- Purpose: one of two side supports that hold a heat press's table above its sliding base.
- Datum: z = 0 on the base's top; y = 0 at the pressing axis, rear positive.
- Table plate above: underside at z = 101, reaching to y = ±55.
- A rail lies right under the support and takes its load.
- Load: 1 kN down at y = 0.
- A 6 mm steel rod for holding caps turns in both supports, on an axis at y = -2, z = 28. Between them it is bent to a bow, so it can't be threaded in endwise; it comes in from the rear after painting. A slit nylon bush, 9 mm outside and 3 mm long, then goes round it from the outer side.
- Needed: 6,000 a year.

The load is a straight push, so a flat plate of 3 mm S235 does it, laser-cut, tumbled, welded at top and bottom and powder coated. Its thickness matches the bush.

The plate is 98 mm wide under the table. Below z = 41 the rear is cut back to y = 6, so the rod can reach its seat. A 6.6 mm slot leads into a 9 mm hole. The rod passes the slot, and the bush then fills the hole and shuts the rod in.

The weakest section is beside that hole, where 42.5 mm remains with its middle 28 mm ahead of the load. Bending gives 1,000 x 28 / 903 = 31 MPa and compression 8 MPa, well under the steel's 235. The inside corners of the cut are rounded, the upper one to 6 mm.

CAD program (FreeCAD, mm):

```python
"""Upright. Here z = 0 is the surface that the press stands on, 64 mm below the brief's datum."""

import FreeCAD as App
import Part
from FreeCAD import Vector

SHEET = 3
PLATE = 5
FOOT_H = 20
TUBE = 30
BASE_TOP = FOOT_H + PLATE + TUBE
TAPE_T = 1
DRAWER_TOP = BASE_TOP + PLATE + TAPE_T + SHEET
PEDESTAL_Y = 49
TABLE_Z = 170
BAIL_Y = -2
BAIL_Z = 92
BAIL_BUSH_D = 9
BAIL_SLOT = 6.6
NOTCH_Y = 6
NOTCH_ROOF = 105

top = TABLE_Z - PLATE
outline = [
    (PEDESTAL_Y, top), (PEDESTAL_Y, NOTCH_ROOF), (NOTCH_Y, NOTCH_ROOF), (NOTCH_Y, 76), (20, 70),
    (20, DRAWER_TOP), (-PEDESTAL_Y, DRAWER_TOP), (-PEDESTAL_Y, top),
]
points = [Vector(-SHEET / 2, y, z) for y, z in outline]
upright = Part.Face(Part.makePolygon(points + points[:1])).extrude(Vector(SHEET, 0, 0))
for y, z, radius in [(PEDESTAL_Y, NOTCH_ROOF, 14), (NOTCH_Y, NOTCH_ROOF, 6), (NOTCH_Y, 76, 4), (20, 70, 3)]:
    corner = Vector(0, y, z)
    edge = min(upright.Edges, key=lambda e: e.CenterOfMass.distanceToPoint(corner))
    upright = upright.makeFillet(radius, [edge])

# the bail goes in through the slot after coating, and its bush shuts it in
bush = Part.makeCylinder(BAIL_BUSH_D / 2, SHEET, Vector(-SHEET / 2, BAIL_Y, BAIL_Z), Vector(1, 0, 0))
slot = Part.makeBox(SHEET, NOTCH_Y - BAIL_Y, BAIL_SLOT, Vector(-SHEET / 2, BAIL_Y, BAIL_Z - BAIL_SLOT / 2))
upright = upright.cut(bush).cut(slot).removeSplitter()

result = upright
Part.show(result)
```
